A vertical actuator guides its carriage on grooved steel rollers, and I need the track that they run on. There are two tracks in each actuator and two actuators in a machine: 160 pieces a year.

The track lies in a groove along an aluminium profile 1,650 mm long. The groove is a round seat of 7.918 mm diameter with a mouth 8.1 mm wide. The track is pressed in sideways, then the groove's lips are rolled over to hold it. Part of it stays bare toward the rollers, whose grooves have a radius of 4.07 mm. A housing is screwed flat against each end of the profile and must seat on the aluminium.

Each roller can press with up to 900 N, always along the same line, at 1.2 m/s. The hall is dusty; an oiled felt wipes the track.

Rollers pressing 900 N on one narrow line would soon mark soft metal, so the track is a round bar of hardened shaft steel. It comes ground to size, so we only saw it and chamfer the ends.

The diameter is 7.938 mm. That is 0.02 over the seat, so the rod sits tight along its whole length, yet it passes the 8.1 mm mouth without scraping. Its radius of 3.97 mm is a little under the rollers' 4.07, so they don't bind on their edges.

It is 1,649.2 mm long and stops 0.4 mm short of the profile at each end. The housings then seat on the aluminium and not on a rod end. The 0.4 mm chamfers take off the saw's edge. It has no holes or threads, because the lips hold it.

The part in CadQuery (millimetres):

```python
"""Upright rod."""

import cadquery as cq

ROD_D = 7.938
ROD_END_GAP, ROD_CHAMFER = 0.4, 0.4
UPRIGHT_LENGTH = 1650

d = ROD_D
z0 = ROD_END_GAP
z1 = UPRIGHT_LENGTH - ROD_END_GAP

result = (
    cq.Workplane("XY", origin=(0, 0, z0))
    .circle(d / 2)
    .extrude(z1 - z0)
    .edges("%CIRCLE")
    .chamfer(ROD_CHAMFER)
)
```
